A microscope has a coarse focus knob on each side, and one design must fit both. The right one also houses reduction gears.

- Datum: the hub face that the knob seats on, outward positive. Sizes in mm.
- Hub: 44 across, with M3 threads at radius 17 and 60°, 180°, 300°.
- On the right, a 44 mm plate is clamped over the knob at +3.
- A 22.7 mm gear turns on the axis between hub and plate. It meshes with a 7.3 mm pinion at radius 14, 0°.
- Further gears reach 25.4 from the axis, out to +15. A dial turns at +15.5.
- Behind the hub, 48 mm rings reach to -9 and a 63 mm ring to -10.5.
- Stay within radius 32.5, where a thumb screw's head begins.
- Turning takes 440 N mm, with at most 15 N at the rim. Forced: 1 N m.
- Wiped with 70% ethanol.
- 8,000 a year.

Finger force sets the size: at 440 N mm, a 61 mm knob needs 440 / 30.5 = 14 N. At 8,000 a year I mould it in ABS, with one tool for both sides.

The section is an H lying on its side. A 3 mm web fills the space between hub and plate. Outside it, a cup 12 mm deep and at least 53.5 mm across encloses the gears with over 1 mm to spare and ends 0.5 mm before the dial. Inside it, a 10 mm skirt hides the hub and clears the 63 mm ring by 0.5 mm.

A 24 mm hole in the web surrounds the centre gear. An 8.5 mm hole for the pinion breaks into it, so that the two can mesh. On the left no gears use these openings.

Three screws pass through the web. At 1 N m each carries 1,000 / (3 x 17) = 20 N, or 20 / (3 x 3) = 2.2 MPa on the plastic.

Most walls are about 3 mm and taper for release. A hundred grooves, 0.3 mm deep, give grip.

CAD program (FreeCAD, mm):

```python
"""Coarse knob. Z is its axis and points outward; the hub face, the brief's datum, lies at z = 45."""

import FreeCAD as App
import Part
from FreeCAD import Vector
from math import cos, radians, sin

UP = Vector(0, 0, 1)
MODULE = 0.5


def polar(r, angle, z):
    return Vector(r * cos(radians(angle)), r * sin(radians(angle)), z)


SMALL = 12
LARGE = 44
GEAR_SPAN = MODULE * (SMALL + LARGE) / 2
HUB_OUT = 45
GEARS_AT = 48
PINION_ROOM = 8.5
KNOB_TAPS = [polar(17, a, HUB_OUT) for a in (60, 180, 300)]


def turned(*outline):
    """Revolves an outline of (diameter, z) about Z; a third number rounds that corner."""
    points = [Vector(d / 2, 0, z) for d, z, *_ in outline]
    section = Part.Face(Part.makePolygon(points + points[:1]))
    solid = section.revolve(Vector(0, 0, 0), UP, 360)
    for d, z, *r in outline:
        if r:
            rim = [
                e for e in solid.Edges
                if isinstance(e.Curve, Part.Circle)
                and abs(e.Curve.Radius - d / 2) < 1e-5
                and abs(e.Curve.Center.z - z) < 1e-5
            ]
            solid = solid.makeFillet(r[0], rim)
    return solid


def posts(places, d, start, end):
    """Upright pins, d across."""
    return [Part.makeCylinder(d / 2, end - start, Vector(at.x, at.y, start)) for at in places]


def flutes(count, d0, z0, d1, z1, depth, width):
    """A ring of V grooves to cut into a grip."""
    tip = Vector(d0 / 2 - depth, 0, z0)
    left = Vector(d0 / 2 + depth / 5, 0.6 * width, z0)
    right = Vector(d0 / 2 + depth / 5, -0.6 * width, z0)
    end = Part.Face(Part.makePolygon([tip, left, right, tip]))
    groove = end.extrude(Vector((d1 - d0) / 2, 0, z1 - z0))
    return [groove.rotated(Vector(0, 0, 0), UP, i * 360 / count) for i in range(count)]


knob = turned((55, 35), (61, 35), (60, 56), (59.2, 56.4), (59, 59), (57.5, 60), (54, 60), (53.5, GEARS_AT, 0.8), (24, GEARS_AT), (24, HUB_OUT), (54.5, HUB_OUT, 0.8))
knob = knob.cut(flutes(100, 60.9, 37, 60, 56.5, 0.3, 1.1))
knob = knob.cut(posts(KNOB_TAPS, 3.3, HUB_OUT, GEARS_AT))
knob = knob.cut(posts([Vector(GEAR_SPAN, 0, 0)], PINION_ROOM, HUB_OUT, GEARS_AT))

result = knob
Part.show(result)
```
